This ring closes the bottom of a microphone's body and is also the face the microphone stands on. Z = 0 is the lower end of the body's sleeve.

- Sleeve: 57 mm outside, 53 mm bore. The ring centres it and pushes it upward with 500 N.
- It screws onto an M22 x 1 stem, fully threaded up to Z 4.5. Inside the sleeve, other parts start at Z 6.5.
- Below, it stands on a rubber washer, 50 mm outside and 39 mm bore, whose free top is at Z -7. It should squeeze the washer by 0.2 mm.
- Inside the washer, a nut 26 mm across rises to Z -4.7, and its retaining clip reaches 17.2 mm from the axis, up to Z -7. Neither may touch the ring.
- It is visible and gets handled. Yearly need: 20,000.

Screwed up against the sleeve, the ring has to carry 500 N from its thread to its rim. I die-cast it in aluminium A380, tap the M22 x 1 afterwards and paint it.

The hub is 7 mm long, so seven threads share the load: about 2 MPa on roughly 230 mm² of thread root. A spigot 2.5 mm high and 52.6 mm across centres the sleeve with 0.2 mm of play all round.

The flat foot is at Z -7.2 and runs from 41 to 50 mm across, so it lands on the rubber and presses it by 0.2 mm. Inside the foot the underside steps up to Z -4. That leaves 0.7 mm above the nut, and the recess wall, 20 mm out, is 3 mm clear of the clip.

A bevel leads from the foot to the full 57 mm. The inside is cored, with a web of 1.8 mm between hub and foot.

CAD program (OpenSCAD, mm):

```openscad
// End ring.

$fn = 96;

MIC_R = 28.5;
FOOT_Z = 12.3;
SLEEVE_Z = 19.5;
SLEEVE_BORE = 26.5;
CAST_PLAY = 0.2;
END_BEVEL_Z = 14.5;
END_HUB_Z = 15.5;
END_HUB_H = 7;
THREAD_D = 22;

hub = END_HUB_Z - SLEEVE_Z;
top = END_HUB_Z + END_HUB_H - SLEEVE_Z;
seat = FOOT_Z - SLEEVE_Z;
bevel = END_BEVEL_Z - SLEEVE_Z;

function corner(p) = [p[0], p[1]];
function unit(v) = v / norm(v);

// Arc of the given radius that rounds corner b between its neighbours a and c.
function fillet(a, b, c, radius) =
    let (
        u = unit(a - b),
        v = unit(c - b),
        half = acos(u * v) / 2,
        centre = b + unit(u + v) * radius / sin(half),
        from = b + u * radius / tan(half) - centre,
        to = b + v * radius / tan(half) - centre,
        start = atan2(from[1], from[0]),
        sweep = sign(cross(from, to)) * (180 - 2 * half),
        steps = ceil($fn * abs(sweep) / 360)
    )
    [for (i = [0 : steps])
        let (angle = start + sweep * i / steps)
        centre + radius * [cos(angle), sin(angle)]];

// Revolves a polygon of (radius, height) about Z; a third number rounds that corner.
module turned(points) {
    n = len(points);
    rotate_extrude()
        polygon([for (i = [0 : n - 1])
            each len(points[i]) == 3
                ? fillet(corner(points[(i + n - 1) % n]), corner(points[i]),
                         corner(points[(i + 1) % n]), points[i][2])
                : [points[i]]]);
}

turned([
    [THREAD_D / 2, hub], [20, hub, 0.8], [20.5, seat], [25, seat], [MIC_R - 0.1, bevel], [MIC_R, 0],
    [SLEEVE_BORE - CAST_PLAY, 0], [SLEEVE_BORE - CAST_PLAY - 0.1, 2.5], [24.8, 2.5], [24.5, bevel + 1.8, 1],
    [20.5, hub + 1.8, 1], [14, hub + 1.8, 1], [13.7, top], [THREAD_D / 2, top],
]);
```
